- Upper shell of a toy robot's right foot; a sole plate closes it from below, 1.5 mm over the floor.
- Datum: the floor, the front ankle pin's axis and the foot's middle plane; u runs outwards.
- Two 5 mm steel pins, 36 mm up and 26 mm apart, are fixed in the foot; each is knurled where it sits in the outer wall. The leg turns 5.3 degrees each way on the front one, with bearing faces at u -26 and 26.
- A link 9 mm thick and 6 mm wide, with a 9 mm eye, comes down to the rear pin at u -9.5 and swings as the leg does.
- Three 2 mm axles, 22 mm long and 6.5 mm up, lie in open slots of the sole and must be kept down: 34 mm (u 2) and 23.5 mm (u 2) before the front pin, and 55 mm (u -1) behind it.
- The other foot passes beyond u -47.5.
- Load: 50 N at the floor, any way.
- 100,000 a year.

Pushed fore and aft with 50 N, the front pin takes that force and a couple of 50 x 36 / 26 = 69 N. The link pulls 9.5 mm off the middle, so the inner wall bears 0.7 of the couple, 48 N, and half the push, 25 N: together about 54 N. The walls are 2 mm ABS, thickened to 4 mm at the pins: 54 / (5 x 4) = 2.7 N/mm2. The holes are 0.05 mm tight, and the pins are simply pressed in; that grip slackens as the ABS creeps, so it is the knurl in the outer wall that keeps them. They lie across the mould's pull and need a slide on each side.

At the pins the foot is 51.2 mm wide, which leaves 0.4 mm to each bearing face. A slot of 9.8 x 13 mm in the roof lets the link swing.

Ribs hang from the roof and end 0.1 mm above the axles, so closing the sole traps all three without clips. Four bosses take the sole's screws. The outline is 71 mm wide and 116.5 mm long, wide for a steady stand, and ends at u -35.5, clear of the other foot.

The part in CadQuery (millimetres):

```python
"""Right foot, drawn as the left one and mirrored at the end. z = 0 is the floor and -y the front; the front pin's axis lies at y = -14,
the foot's middle plane at x = -47.5, and the brief's u runs toward -x."""

import math
import cadquery as cq

WALL, DRAFT = 2.0, 1.5  # of all shells
RIB = 1.3
RIB_DRAFT = 0.6
PIN_GRIP = 0.05  # a steel pin is so much larger than the hole that it is pressed into
SCREW = 2.6
PILOT, PILOT_DEEPEST = 0.8, 21  # pilot hole as a share of the screw, and the longest core pin
HIP_Y, HIP_Z, LEG_LONG, LINK_APART = -14, 192, 156, 26  # the weight line falls between leg and link
ANKLE_Z, LINK_Y = HIP_Z - LEG_LONG, HIP_Y + LINK_APART


def tan(degrees):
    return math.tan(math.radians(degrees))


def flipped(points):
    return [(-p[0], *p[1:]) for p in reversed(points)]


def both(points):
    """A symmetric outline or set of places, from its +u half."""
    return list(points) + [p for p in flipped(points) if p[0]]


def box(u0, u1, v0, v1):
    return [(u0, v0), (u1, v0), (u1, v1), (u0, v1)]


LINK_X = 38
LINK_THICK = 9
ANKLE_PIN = 5
ANKLE_WALL = 4
SOLE_Z, FOOT_X = 1.5, 47.5
FOOT_BODIES = [([(28, -59), (42, -62), (57, -62), (71, -58), (75, -48), (79, 5), (77, 38), (18, 38), (16, 5), (23, -48)],
                [(33, -56, 15.5), (43, -58.5, 15.5), (57, -58.5, 15.5), (68, -55, 15.5), (28, -32, 27), (71, -32, 27), (18, 5, 16), (77, 5, 16), (20, 37, 16), (75, 37, 16),
                 (23, -15, 27), (72, -15, 27)]),
               ([(20, -47), (78, -47), (82, -22), (83, 2), (12, 2), (14, -22)], [(23, -45, 9), (76, -45, 9), (79, -22, 15), (80, 0, 16.5), (15, 0, 16.5), (17, -22, 15)])]
HEEL_BAND, HEEL_STEP = (64, -10, 54, 25, 17.5, 0.8), 32  # rounded blocks: width, front, back, corner, height and edge
FOOT_DOME = (53, -38.5, 49, 21, 49, 13)
ANKLE_HALF = FOOT_DOME[0] / 2 - (ANKLE_Z - SOLE_Z) * tan(DRAFT)  # half the dome's width at the pins
FOOT_CREST = ([(36.5, -40), (FOOT_X, -43), (58.5, -40), (58.5, -15), (36.5, -15)],
              [(FOOT_X, -40.5, 35), *((x, y, high) for x in (38.5, 56.5) for y, high in ((-39, 36), (-37.5, 42), (-34, 47), (-28, 50), (-17, 50)))])
FOOT_GUARD = ([(FOOT_X + x, y) for x, y in both([(10, -39.4), (25, -33), (25.9, -16)])],
              [(FOOT_X + x, y, high) for x, y, high in both([(9.5, -38, 39), (23.5, -31.8, 39), (24.3, -17, 39), (9, -32, 46), (20, -27, 46), (21, -17, 46)])])
INSTEP_RIBS = [box(42, 55, y, y + 1.6) for y in range(-56, -46, 3)]
INSTEP, INSTEP_CROWN = [(38, -62.5), (58, -62.5), (60, -30), (36, -30)], [(40, -59.5, 16.5), (57, -59.5, 16.5), (39, -44, 24), (58, -44, 24), (39, -31, 30), (58, -31, 30)]
SOLE_SCREWS = [(x, y, 4) for x, y in ((28, -40), (69, -40), (27, 34), (68, 34))]
ROLLER_R = 6.5
AXLE = 2
TOE_ROLLER = (49.5, -48)
HEEL_ROLLER = (46.5, 41)
SADDLE = 9.3
PAWL_REACH = 10.5
FAR = 70  # beyond every shell, seen from its parting


def sides(outline):
    """Each side's outward normal and distance from the origin."""
    edges = list(zip(outline, [*outline[1:], outline[0]]))
    way = math.copysign(1, sum(a[0] * b[1] - b[0] * a[1] for a, b in edges))
    normals = [(way * (b[1] - a[1]) / math.dist(a, b), way * (a[0] - b[0]) / math.dist(a, b)) for a, b in edges]
    return [(*n, n[0] * a[0] + n[1] * a[1]) for n, a in zip(normals, outline)]


def inset(outline, by):
    lines = sides(outline)
    return [(p[0] - by * (a[0] + b[0]) / (k := 1 + a[0] * b[0] + a[1] * b[1]), p[1] - by * (a[1] + b[1]) / k) for p, a, b in zip(outline, [lines[-1], *lines], lines)]


def sewn(polygons):
    """A solid from its flat faces, whose heights count from the sole."""
    faces = [cq.Face.makeFromWires(cq.Wire.makePolygon([cq.Vector(x, y, z + SOLE_Z) for x, y, z in polygon], close=True)) for polygon in polygons]
    return cq.Solid.makeSolid(cq.Shell.makeShell(faces))


def between(low, high):
    """The solid between two outlines with the same number of corners."""
    return sewn([low[::-1], high, *([low[k - 1], low[k], high[k], high[k - 1]] for k in range(len(low)))])


def pad(outline, w0, w1, draft=DRAFT):
    """An outline extruded from w0 to w1; it narrows on the way by the draft."""
    return between([(*p, w0) for p in outline], [(*p, w1) for p in inset(outline, abs(w1 - w0) * tan(draft))])


def peg(u, v, d, w0, w1, draft=RIB_DRAFT):
    """A round boss or hole, d across at w0; it narrows toward w1 by the draft."""
    long = w1 - w0
    return cq.Solid.makeCone(d / 2, d / 2 - long * tan(draft), long, cq.Vector(u, v, SOLE_Z + w0), cq.Vector(0, 0, 1))


def hull_planes(points):
    found = {}
    triples = ((a, b, c) for i, a in enumerate(points) for j, b in enumerate(points[i + 1:], i + 1) for c in points[j + 1:])
    for a, b, c in triples:
        p, q = [b[k] - a[k] for k in range(3)], [c[k] - a[k] for k in range(3)]
        n = [p[k - 2] * q[k - 1] - p[k - 1] * q[k - 2] for k in range(3)]
        if (size := math.hypot(*n)) > 1e-6:
            for way in (size, -size):
                x, y, z = (k / way for k in n)
                d = x * a[0] + y * a[1] + z * a[2]
                if all(x * s[0] + y * s[1] + z * s[2] < d + 1e-6 for s in points):
                    found.setdefault((round(x, 4), round(y, 4), round(z, 4)), (x, y, z, d))
    return list(found.values())


def facets(outline, crown, wall=0.0):
    """A faceted body over a convex outline on the parting, through the crown's points (u, v, w), with draft all round.
    With a wall: the room inside it."""
    lean, stand = math.sin(math.radians(DRAFT)), math.cos(math.radians(DRAFT))
    planes = [p for p in hull_planes([(*p, 0) for p in outline] + list(crown)) if p[2] > lean + 0.01]
    planes += [(x * stand, y * stand, lean, d * stand) for x, y, d in sides(outline)]
    planes = [(*p[:3], p[3] - wall) for p in planes] + [(0, 0, -1, 0)]
    polygons = []
    for plane in planes:
        flat = cq.Plane(origin=cq.Vector(*plane[:3]) * plane[3], normal=cq.Vector(*plane[:3]))
        polygon = [(flat.origin + flat.xDir * u + flat.yDir * v).toTuple() for u, v in box(-999, 999, -999, 999)]
        for other in (p for p in planes if p is not plane):
            over = [sum(n * k for n, k in zip(other, p)) - other[3] for p in polygon]
            kept = []
            for k, p in enumerate(polygon):
                if over[k - 1] * over[k] < 0:
                    kept.append(tuple(s + (t - s) * over[k - 1] / (over[k - 1] - over[k]) for s, t in zip(polygon[k - 1], p)))
                kept += [p] * (over[k] <= 0)
            polygon = [p for k, p in enumerate(kept) if math.dist(p, kept[k - 1]) > 1e-6]
        polygons += [polygon] * (len(polygon) > 2)
    return sewn(polygons)


def height(body, u, v):
    """How high the body reaches over (u, v)."""
    line = cq.Edge.makeLine(cq.Vector(u, v, SOLE_Z), cq.Vector(u, v, SOLE_Z + FAR))
    return max(end.Z for end in line.intersect(body.val()).Vertices()) - SOLE_Z


def instep_rib(outline, high=0.6, bevel=0.3):
    """A bevelled panel raised on the instep's sloping face."""
    (_, y0, z0), (_, y1, z1) = INSTEP_CROWN[0], INSTEP_CROWN[2]
    slope = (z1 - z0) / (y1 - y0)

    def laid(points, w):
        return [(x, y, z0 + (y - y0) * slope + w) for x, y in points]

    return between(laid(inset(outline, -bevel), -high), laid(inset(outline, bevel), high))


def rib(outline, w):
    """A rib whose free edge lies at w and that thickens toward the wall."""
    return pad(outline, w, FAR, -RIB_DRAFT)


def rounded_block(wide, front, back, corner, high, edge, wall=0.0):
    outline = cq.Sketch().rect(wide - 2 * wall, back - front - 2 * wall).vertices().fillet(corner - wall)
    block = cq.Workplane("XY", origin=(FOOT_X, (front + back) / 2, SOLE_Z)).placeSketch(outline).extrude(high - wall, taper=DRAFT)
    if edge > wall:
        block = block.faces(">Z").edges().fillet(edge - wall)
    return block


def heel_band(wall=0.0):
    return rounded_block(*HEEL_BAND, wall).intersect(pad(box(0, 2 * FOOT_X, HEEL_STEP + wall, FAR), 0, FAR))


def foot_form(wall=0.0):
    first, second = (facets(outline, crown, wall) for outline, crown in FOOT_BODIES)
    form = cq.Workplane(obj=first).union(second).union(heel_band(wall)).union(rounded_block(*FOOT_DOME, wall))
    for guard in (FOOT_CREST, FOOT_GUARD):
        form = form.union(facets(*guard, wall))
    if wall == 0:
        form = form.union(facets(INSTEP, INSTEP_CROWN))
    return form


def make_foot():
    over, slot = ROLLER_R + AXLE / 2 + 0.1 - SOLE_Z, LINK_THICK / 2 + 0.4
    inner, outer = ANKLE_HALF - ANKLE_WALL, ANKLE_HALF - WALL / 4
    room = foot_form(WALL)

    foot = foot_form()
    for outline in INSTEP_RIBS:
        foot = foot.union(instep_rib(outline))
    foot = foot.cut(room).cut(pad(box(LINK_X - slot, LINK_X + slot, LINK_Y - 6.5, LINK_Y + 6.5), 40, FAR, 0))

    # Screws are (u, v, w): w is where boss and well meet
    bosses = [peg(u, v, 2 * SCREW, w, FAR, -RIB_DRAFT) for u, v, w in SOLE_SCREWS]
    keepers = [rib(box(x + side * (SADDLE + 0.3), x + side * (SADDLE + 0.3 + RIB), y0, y1), over)
               for (x, y), y0, y1 in ((TOE_ROLLER, -65, TOE_ROLLER[1] + PAWL_REACH + 2), (HEEL_ROLLER, HEEL_ROLLER[1] - 2, 58)) for side in (1, -1)]
    pin_seats = [rib(box(FOOT_X + side * inner, FOOT_X + side * outer, y - ANKLE_PIN, y + ANKLE_PIN), ANKLE_Z - ANKLE_PIN - SOLE_Z)
                 for y in (HIP_Y, LINK_Y) for side in (1, -1)]

    # Bosses and ribs, ended inside the wall of the shell that they stand on
    limit = foot_form(WALL / 2)
    for solid in bosses + keepers + pin_seats:
        foot = foot.union(limit.intersect(solid))

    for u, v, w in SOLE_SCREWS:
        foot = foot.cut(peg(u, v, PILOT * SCREW + 0.1, w - 1, min(height(room, u, v), w + PILOT_DEEPEST), 0.5))

    # The two holes in each side wall of the foot, into which the pins are pressed
    for side in (1, -1):
        holes = (cq.Workplane("YZ", origin=(FOOT_X + side * 20, 0, 0))
                 .pushPoints([(HIP_Y, ANKLE_Z), (LINK_Y, ANKLE_Z)])
                 .circle((ANKLE_PIN - PIN_GRIP) / 2)
                 .extrude(side * (FAR - 20)))
        foot = foot.cut(holes)
    return foot


part = make_foot()

result = part.mirror("YZ")
```
